- Ties the left rear arm hinge of a crop drone to the right one, straight across a nylon body, so that the body's walls aren't squeezed by the hinge bolts.
- Datum: the middle of the body. The hinges' flat feet face each other at 160 mm to the left and to the right.
- Each foot meets the spar with a pad 15 mm across and an M5 screw on its centre, which reaches 13 mm past the pad.
- Two spars work as a pair, one 34 mm above the other.
- At full thrust each hinge brings in 144 N m. The lower spar is pulled and the upper one pushed; both must suit either place.
- Damp air with some fertiliser dust.
- Two per aircraft, 4,000 a year.

The pair turns 144 N m into 144 / 0.034 = 4.2 kN, pull below and push above. The push decides the diameter. Over 320 mm with free ends, a 14 mm bar in 6061-T6 buckles at π² x 69,000 x 1,886 / 320² = 12.5 kN, three times the load. A 10 mm bar would buckle at 3.3 kN. With 14 mm the end also stays within the 15 mm pad.

Round bar sawn to 320 mm needs no other shaping. Both ends are tapped M5, 15 mm deep, so the screw's 13 mm never bottoms; the tapping drill goes 3.2 mm deeper. Around the thread 134 mm² are left, which the pull loads to 31 MPa. The square-cut ends butt on the hinges and carry the push directly. Anodising protects it from fertiliser.

The model, in CadQuery:

```python
"""Rear spar, drawn upright: z runs along it from its middle, and points to the right in the aircraft."""

import cadquery as cq

COARSE = {3: 0.5, 4: 0.7, 5: 0.8, 6: 1, 8: 1.25}  # metric pitches
REAR_SIDE = 160
SPAR_D, SPAR_THREAD = 14, 15

half = REAR_SIDE

bar = cq.Workplane("XY").circle(SPAR_D / 2).extrude(half, both=True)
for end in (">Z", "<Z"):
    bar = bar.faces(end).workplane().hole(5, SPAR_THREAD)
    bar = bar.faces(end).workplane().hole(5 - COARSE[5], SPAR_THREAD + 4 * COARSE[5])

result = bar
```
